- Purpose: shut a 76 mm round hole in the 2 mm floor of a drone's battery bay, where 22 cables come up from below.
- Cables rise 35 mm out from the hole's centre, measured along the lines given here. On each of six lines, 60 degrees apart from 0, there are two of 4.5 mm, at 3.6 mm either side of the line, and one of 2.5 mm, at 10 mm to the anticlockwise side, seen from above.
- Four more rise on lines between them: one of 4 mm at 30 degrees, and one of 3 mm each at 150, 210 and 330 degrees.
- All cables already have their plugs on, so none can be threaded through a hole.
- It keeps out mist and dust; there is no pressure on it.
- It must come out by hand for service.
- Yearly need: 100.

Since the plugs are already on, every cable has to go in from the side. So the bung is a foam disc with 22 round holes, each slit straight out to the rim. Each cable goes in through its slit, and when the disc is pushed into the floor, the floor's edge keeps the slit shut.

The disc is 77 mm across in a 76 mm hole, so the foam is squeezed by 0.5 mm all round and holds itself. It is 10 mm thick and stands out on both sides of the 2 mm floor.

Each hole has its cable's diameter and is centred 35 mm out along its line, where the cable rises. Every cable then ends inside the 38 mm radius of the floor's edge and isn't pinched by it. The foam left outside the cables is 0.85 to 2 mm thick, so it bends aside easily at the slit.

Plain notches, open at the rim, would be simpler but wouldn't keep out mist and dust. A round cable doesn't fill a notch out to the floor's edge: 1.7 to 5.7 mm² would stay open behind each one, about 88 mm² in all. A round hole is filled by its cable, and the squeezed foam shuts the slit behind it. The laser cuts the holes, and a blade cuts the slits, so that no foam is lost there.

Laser cutting makes the disc and all its holes in one pass from sheet, with no die to pay for. The 22 short slits are then cut by hand.

The model, in CadQuery:

```python
"""Cable bung. Each lead goes into its hole through a slit from the rim, and the floor's edge then keeps the slit shut."""

import cadquery as cq

ARM_ANGLES = range(0, 360, 60)
ARM_LEADS = ((4.5, -5.6, -3.6), (4.5, 0, 3.6), (2.5, 5.2, 10))  # minus, plus and signal: diameter, y at the lead's far end (not used here), and y in the bung
LEAD_RISE = 35
BUNG_D = 77
BUNG_T = 10
ACCESSORY_ANGLES = (30, 150, 210, 330)
TRAY_CABLES = (4, 3, 3, 3)  # diameters, for pump, flow meter, probe and radar
SLIT = 0.1  # a blade cuts the slits after the laser and takes no foam away; they are only drawn with a width

holes = [(angle, d, y) for angle in ARM_ANGLES for d, _, y in ARM_LEADS] + [(angle, d, 0) for angle, d in zip(ACCESSORY_ANGLES, TRAY_CABLES)]
bung = cq.Workplane("XY").circle(BUNG_D / 2).extrude(BUNG_T)
for angle, d, y in holes:
    hole = (
        cq.Workplane("XY")
        .center(LEAD_RISE, y)
        .circle(d / 2)
        .extrude(BUNG_T)
        .moveTo(5, 0)
        .rect(10, SLIT)  # out past the rim
        .extrude(BUNG_T)
    )
    bung = bung.cut(hole.rotate((0, 0, 0), (0, 0, 1), angle))

result = bung
```
